Wanted: the carrier that joins a replaceable saw blade to a pocket tool's handle, 50,000 a year.

Datum: pivot (pin 4.96); x to the blade tip, y toward the teeth, z from the lock side.
- The tang has 2.4 mm between washers. Where the cover is cut away, at y below -0.4 from 8.5 mm off the pivot to x = 26 and on a slope to (31, -8), z may reach 3.9.
- Blade: T-shank 6.3 wide, 0.9 to 1.5 thick, with lugs 8.2 wide from 5 to 8.5 mm off its end.
- A 0.35 spring strip, the retainer, covers the shank and swings on a 2 mm rivet at (25, 4.8), from which it reaches 17.4 mm. It must be held down when shut.
- Handle stops: y = 8.1 when shut, flat from z = 0.1 to 0.9, where the cover's bend begins; when open, a face at x = -3.5, y = -6.3 to -8.9.
- Open, a 1 mm lock leaf wedges in from z = 0 at x = -4.9, y = 1.6 to 6.
- Shut, a pip 0.45 high at (6.75, -3.45) should hold it.

A fingernail opens it. Folding load is 5 N m; used wet.

A stepped pocket under overhanging lips can't be blanked, so the holder is metal injection moulded in 420 stainless, with a slide under the lips. It is hardened to 48 HRC, and the eye and lock face are ground.

The pocket follows the T-shank with 0.1 mm of play a side and is 1.5 mm deep for the thickest shank. The lug slots take push and pull; the long edges take bending. That leaves a floor of 0.6 mm, the thinnest place.

Two lips hold the strip down in a slit of 0.45 mm. They rise to z = 3.2, above the tang, and stand only where the cover is cut away. Sloped lead-ins let the strip's sprung part ride in. Above y = 0 the 0.3 mm step at the seat's inner end stands at x = 7.4, 17.6 mm from the rivet, so the strip's tail clears it by 0.2 mm as it swings out. At x = 8 the tail would overlap the step by 0.4 mm and catch.

The tang ends in a 10° ramp, so the leaf wedges deeper as play grows. The pip's hole is 2.4 mm wide and set 1° ahead of the pip, which draws the holder shut. The nick for the fingernail is a groove from x = 14 to 19, 0.7 mm deep, with an upright wall at y = -7.8 and a floor that rises to the face at y = -7. A plain bevel would fall away to the spine and leave no edge to pull on. The groove leaves 0.7 mm of metal toward the spine and as much toward the seat.

The part in FreeCAD (millimetres):

```python
"""Saw holder."""

from math import cos, radians, sin, tan

import FreeCAD as App
import Part
from FreeCAD import Vector


def turned(point, angle, about=(0, 0)):
    x, y, a = point[0] - about[0], point[1] - about[1], radians(angle)
    return about[0] + x * cos(a) - y * sin(a), about[1] + x * sin(a) + y * cos(a)


def flipped(corners):
    return [(x, -y, *r) for x, y, *r in corners]


BLADE_T = 2.4
COVER_T = 1.2
EYE_D = 5
BACK = 9.3
STOP_X = 3.5
LEAF_TIP = 4.9
PIP = (6.75, 3.45)
RIVET_PLAY = 0.1
HEEL = 8.9
BELLY = 7.1
KICK_Y = BACK - COVER_T
KICK_LAND = 0.8
LOCK_RAMP, LOCK_BITE, LOCK_ARM = 10, 0.3, 6  # the leaf goes on up the ramp until it has taken up the play of eyes and heel, about 1 deep
RAMP_TOP = LEAF_TIP + (BLADE_T - LOCK_BITE) * tan(radians(LOCK_RAMP))
LOCK_FACE = RAMP_TOP + 0.05
RAMP, KICK_BEVEL = ([(-RAMP_TOP, HEEL), (-RAMP_TOP, -HEEL)], BLADE_T, LOCK_RAMP - 90), ([(-6, -KICK_Y), (9.6, -KICK_Y)], KICK_LAND, 45)
TANG = [(-STOP_X, HEEL, 0.4), (-STOP_X, 6.3, 0.6), (-LOCK_FACE, 4.6, 1.5), (-LOCK_FACE, -LOCK_ARM, 0.4), (-2.4, -7.7, 7), (6.5, -KICK_Y, 5), (8.8, -KICK_Y, 0.8)]
DETENT, DETENT_D, DETENT_DEPTH = turned(PIP, 1), 2.4, 0.6  # a little ahead of the pip, which so draws the kick onto its stop
SHANK_W = 6.3
SHANK_MID = -1.8
SHANK_FROM = 10
LUGS = (15, 18.5)
LUGS_W = 8.2
HOLDER_END, POCKET_Z, SEAT_Z, RIM_Y, LIP_FROM, LIP_Y, LIP_Z, LIP_TOP = 29.8, 0.6, 2.1, -6.3, 25.5, -5.1, 2.55, 3.2
LIPS = [[(LIP_FROM, LIP_Y, 0.5), (LIP_FROM, -7.8, 0.5), (29, -7.8, 0.5), (29, LIP_Y, 0.5)],  # one holds the retainer's front corner down, the other its rear and the shank's tail
        [(8.8, -2, 0.5), (7.8, -5, 0.5), (9, -7, 0.5), (11.5, -7, 0.5), (11.5, -2, 0.5)]]
HOLDER = flipped(TANG) + [(10.5, 5, 2), (22.5, BELLY, 2), (HOLDER_END - 0.4, BELLY, 0.6), (HOLDER_END, -8.3, 1.5)]
SEAT = [(7.4, 9), (7.4, 0), (8, -3), (10.5, -5.2), (13.5, -5.2), (14.5, RIM_Y), (32, RIM_Y), (32, 5.6), (28.1, 5.6, 0.4), (28.1, 9)]  # rim and corner post stop the retainer; its tail swings out clear of the step at x = 7.4
NICK_FROM, NICK_TO, NICK_Y, NICK_W, NICK_DEPTH = 14, 19, -7.8, 0.8, 0.7  # the fingernail pulls on the upright wall at NICK_Y
SHANK_PLAY = 0.1
POCKET_Y = SHANK_MID + SHANK_W / 2 + SHANK_PLAY
LEAD_INS = [([(22.5, BELLY), (10.5, 5)], SEAT_Z - 1.1, 30), ([(LUGS[1], POCKET_Y), (23, POCKET_Y)], SEAT_Z - 0.7, 35)]  # for the retainer's tongue
RETAINER_AT = (25, 4.8)
STUD_D = 2
STUD_TAIL = 3


def outline(corners, z=0):
    """A closed line at height z through corners (x, y) or, rounded, (x, y, radius)."""
    points = [Vector(c[0], c[1], z) for c in corners]
    bends = []
    for i, corner in enumerate(corners):
        point = points[i]
        back = (points[i - 1] - point).normalize()
        ahead = (points[(i + 1) % len(points)] - point).normalize()
        radius = corner[2] if len(corner) > 2 else 0
        half = back.getAngle(ahead) / 2
        start = point + back * (radius / tan(half))
        mid = point + (back + ahead).normalize() * (radius / sin(half) - radius)
        end = point + ahead * (radius / tan(half))
        bends.append((start, mid, end, radius))
    edges = []
    for i, (start, mid, end, radius) in enumerate(bends):
        edges.append(Part.LineSegment(bends[i - 1][2], start).toShape())
        if radius:
            edges.append(Part.Arc(start, mid, end).toShape())
    return Part.Wire(edges)


def bevel(edge, z, angle):
    """What the wheel takes off along a straight edge: the metal lies to its left and rises from z at angle (falls, if negative)."""
    origin = Vector(*edge[0], z)
    along, slope, rise = Vector(*edge[1], z) - origin, tan(radians(angle)), 4 if angle > 0 else -4
    left = Vector(-along.y, along.x, 0).normalize()
    corners = [(-1, -slope), (rise / slope, rise), (-1, rise)]
    points = [origin + left * u + Vector(0, 0, v) for u, v in corners]
    return Part.Face(Part.makePolygon(points + points[:1])).extrude(along)


def t_shank(end, play=0):
    """The corners of a T-shank, from one edge at x = end round its tail to the other."""
    w, lug, a, b = SHANK_W / 2 + play, LUGS_W / 2 + play, LUGS[0] - play, LUGS[1] + play
    half = [(SHANK_FROM - play, w - 1.2, 0.5), (SHANK_FROM + 1.5, w, 0.5), (a, w, 0.4), (a, lug, 0.4), (b, lug, 0.4), (b, w, 0.4), (end, w)]
    return [(x, SHANK_MID + y, *r) for x, y, *r in half[::-1] + flipped(half)]


# A flat piece with its pivot hole at the origin and the pip's hole in the face on the lock side, z = 0
holder = Part.Face(outline(HOLDER)).extrude(Vector(0, 0, BLADE_T))
holder = holder.cut(Part.makeCylinder(EYE_D / 2, BLADE_T))
holder = holder.cut(Part.makeCylinder(DETENT_D / 2, DETENT_DEPTH, Vector(DETENT[0], -DETENT[1], 0)))

for lip in LIPS:
    holder = holder.fuse(Part.Face(outline(lip, SEAT_Z)).extrude(Vector(0, 0, LIP_TOP - SEAT_Z)))
holder = holder.removeSplitter()
holder = holder.cut(Part.Face(outline(SEAT, SEAT_Z)).extrude(Vector(0, 0, LIP_Z - SEAT_Z)))
pocket = outline(t_shank(HOLDER_END + 1, SHANK_PLAY), POCKET_Z)
holder = holder.cut(Part.Face(pocket).extrude(Vector(0, 0, SEAT_Z - POCKET_Z)))

# The nail nick, as (y, z): its floor rises from the foot of the wall to the face, and the cut runs on above it
nick = [(NICK_Y, BLADE_T - NICK_DEPTH), (NICK_Y + 2 * NICK_W, BLADE_T + NICK_DEPTH), (NICK_Y, BLADE_T + NICK_DEPTH)]
nick_line = Part.makePolygon([Vector(NICK_FROM, y, z) for y, z in nick + nick[:1]])
holder = holder.cut(Part.Face(nick_line).extrude(Vector(NICK_TO - NICK_FROM, 0, 0)))

bevels = [(flipped(KICK_BEVEL[0])[::-1], *KICK_BEVEL[1:]), *LEAD_INS, RAMP]
for edge, z, angle in bevels:
    holder = holder.cut(bevel(edge, z, angle))

# The retainer's stud, countersunk from below
stud_at = Vector(*RETAINER_AT, 0)
sink_r = (STUD_TAIL + RIVET_PLAY) / 2
holder = holder.cut(Part.makeCylinder((STUD_D + RIVET_PLAY) / 2, LIP_TOP, stud_at))
holder = holder.cut(Part.makeCone(sink_r, 0, sink_r, stud_at))

result = holder.removeSplitter()
Part.show(result)
```
